- Closes the top of a toy quadcopter's slide-in battery pack for good; users must never reach the cell.
- Datum: the middle of the front edge of the tray's rim; y aft, z up.
- Tray: ABS, 33 wide and 76 long, its front corners cut by 2 across and 4 along. Walls are 1 mm, the front one 1.2. A window in the middle of the front wall, 13 wide at the rim, is open at the top; the pack's socket stands in it, level with the rim.
- Inside, a foam pad stands 0.6 above the rim and should be pressed level with it.
- A charge light lies below x 12, y 3.2 and must be seen.
- The pack slides nose first into a bay, under ribs 1.3 above the rim.
- With the pack home, the craft's end face is at y 70. The opening there is 43 wide, reaches 3.7 above the rim and should be covered. The tray's latches, as high as its rim, pass through it at both sides.
- One per pack, 60,000 a year.

Because the pack must never be opened, the lid is welded by ultrasound. It is moulded in ABS like the tray, so the two melt together. Along the middle of the rim runs a ridge 0.3 mm high with a 60° point, which melts first; it leaves out the corners and the middle of the front.

The plate is 1 mm thick. It presses the foam level with the rim and passes 0.3 mm below the bay's ribs. A chamfer on the front edge, 1 mm long and 0.4 mm high, leads it under them. Tongues at both sides and the rear hang 0.1 mm inside the tray's walls and line the lid up for welding.

At y 70 an upright lip rises to 3.4 mm above the rim and covers the opening, 0.3 mm short of its top edge. If it were only as wide as the plate, 5 mm would stay open at each side, above the latches. So the lip is 42 mm wide, which leaves 0.5 mm at each side, and its ends, which stand out past the plate, start 0.5 mm above the rim to clear the latches. A 1.5 mm hole shows the charge light. All features stand square to the plate, so the mould opens straight.

CAD program (OpenSCAD, mm):

```openscad
// Battery lid, drawn in the craft's coordinates: the middle of the front edge of the tray's rim lies at (0, 41, 57.8).

$fn = 96;
EPS = 0.001;

SKIN = 0.9;
WALL = 1.0;
DRAFT = 1.5;
RIB_DRAFT = 0.6;
CORNER_R = SKIN / 2;
SEAM = [[-104, 54], [-66, 60], [-45, 56], [70, 56], [88, 61.5]];  // y, z of the joint between the craft's upper and lower shell; the last z is the top edge of the opening
TAIL_END_Y = 111;
BATTERY_W = 33;
BATTERY_Y = [41, 117];
BATTERY_Z = 45.4;
BATTERY_H = 13.4;
BATTERY_CORNER = 2;
BATTERY_CHAMFER = [1, 0.4];
BATTERY_NOSE_T = 1.2;
BATTERY_LIP_W = 42;  // the opening in the craft's end face is 43 wide
WELD_RIDGE = [0.3, 60];  // height and angle of the lid's energy director, which melts into the tray's rim
SOCKET = [14, 8, 7.1];
CHARGE_LIGHT = [12, 44.2];
BATTERY_HALF = BATTERY_W / 2;
BATTERY_RIM = BATTERY_Z + BATTERY_H - WALL;

front = BATTERY_Y[0];
back = BATTERY_Y[1];
inner = BATTERY_HALF - WALL - 0.1;
under = BATTERY_RIM + WALL / 2;
top = BATTERY_RIM + WALL;
lip_tip = SEAM[len(SEAM) - 1][1] - 0.3;

// The shapes of the left side and their mirror images.
module both() {
    children();
    mirror([1, 0, 0]) children();
}

// A profile of (y, z), drawn from x0 to x1.
module across(x0, x1) {
    translate([x0, 0, 0]) rotate([90, 0, 90]) linear_extrude(height = x1 - x0) children();
}

// A profile of (x, z), drawn from y0 to y1.
module along(y0, y1) {
    translate([0, y1, 0]) rotate([90, 0, 0]) linear_extrude(height = y1 - y0) children();
}

// A rib that has these sizes at its tip and thickens toward its foot.
module rib(x0, x1, y0, y1, foot, tip) {
    size = [x1 - x0, y1 - y0];
    spread = 2 * abs(tip - foot) * tan(RIB_DRAFT);
    base = [size[0] + spread, size[1] + spread];
    translate([(x0 + x1) / 2, (y0 + y1) / 2, foot])
        mirror([0, 0, tip < foot ? 1 : 0])
            linear_extrude(height = abs(tip - foot), scale = [size[0] / base[0], size[1] / base[1]])
                square(base, center = true);
}

module battery_polygon() {
    corner = BATTERY_HALF - BATTERY_CORNER;
    polygon([
        [-corner, front], [corner, front],
        [BATTERY_HALF, front + 2 * BATTERY_CORNER], [BATTERY_HALF, back],
        [-BATTERY_HALF, back], [-BATTERY_HALF, front + 2 * BATTERY_CORNER]
    ]);
}

// The lid's outline, moved inward; the blunt corners behind the nose stay sharp.
module battery_plan(by = 0) {
    r = CORNER_R + WALL;
    offset(r = r) offset(delta = -r - by) battery_polygon();
    intersection() {
        offset(delta = -by) battery_polygon();
        translate([-BATTERY_W, front + BATTERY_CORNER]) square([2 * BATTERY_W, 10]);
    }
}

// An upright block on the lid's outline that narrows upward.
module blank(height) {
    translate([0, 0, BATTERY_RIM]) hull() {
        linear_extrude(height = EPS) battery_plan();
        translate([0, 0, height - EPS]) linear_extrude(height = EPS) battery_plan(height * tan(DRAFT));
    }
}

// The fillets on both sides of the lip's foot.
module lip_fillets() {
    half = WALL / 2 + (lip_tip - top - CORNER_R) * tan(RIB_DRAFT) + CORNER_R - EPS;
    across(-BATTERY_W, BATTERY_W)
        translate([TAIL_END_Y + WALL / 2, top])
            difference() {
                translate([-half, -CORNER_R]) square([2 * half, 2 * CORNER_R]);
                for (side = [-1, 1])
                    translate([side * half, CORNER_R]) circle(r = CORNER_R);
            }
}

// What is cut from the lid's front edge.
module nose_chamfer() {
    run = BATTERY_CHAMFER[0];
    rise = BATTERY_CHAMFER[1];
    across(-BATTERY_W, BATTERY_W)
        polygon([[front - run, top - 2 * rise], [front + 2 * run, top + rise], [front - run, top + rise]]);
}

module vee(at) {
    high = WELD_RIDGE[0];
    sink = 0.1;
    half = (high + sink) * tan(WELD_RIDGE[1] / 2);
    translate([at, BATTERY_RIM]) polygon([[-half, sink], [0, -high], [half, sink]]);
}

// The energy director runs along the middle of the tray's rim, and leaves out the corners and the window.
module weld_ridges() {
    corner = CORNER_R + WALL;
    both() {
        along(front + 2 * BATTERY_CORNER + corner, back - corner)
            vee(BATTERY_HALF - WALL / 2);
        across(SOCKET[0] / 2, BATTERY_HALF - BATTERY_CORNER - corner)
            vee(front + BATTERY_NOSE_T / 2);
    }
    across(corner - BATTERY_HALF, BATTERY_HALF - corner) vee(back - WALL / 2);
}

module lid() {
    difference() {
        intersection() {
            blank(2 * WALL);
            union() {
                translate([-BATTERY_W, front - WALL, BATTERY_RIM - WALL])
                    cube([2 * BATTERY_W, back - front + 2 * WALL, 2 * WALL]);
                lip_fillets();
            }
        }
        nose_chamfer();
        translate([CHARGE_LIGHT[0], CHARGE_LIGHT[1], BATTERY_RIM - WALL])
            cylinder(r = 0.75, h = 3 * WALL);
    }
    // Tongues line it up for welding, and a lip closes the top of the bay; its ends pass 0.5 over the tray's latches
    both() rib(inner - WALL, inner, front + 5, front + 11, under, BATTERY_RIM - 1.2);
    rib(CORNER_R - inner, inner - CORNER_R, back - 2 * WALL - 0.1, back - WALL - 0.1, under, BATTERY_RIM - 0.9);
    rib(-BATTERY_LIP_W / 2, BATTERY_LIP_W / 2, TAIL_END_Y, TAIL_END_Y + WALL, under, lip_tip);
    weld_ridges();
}

lid();
```
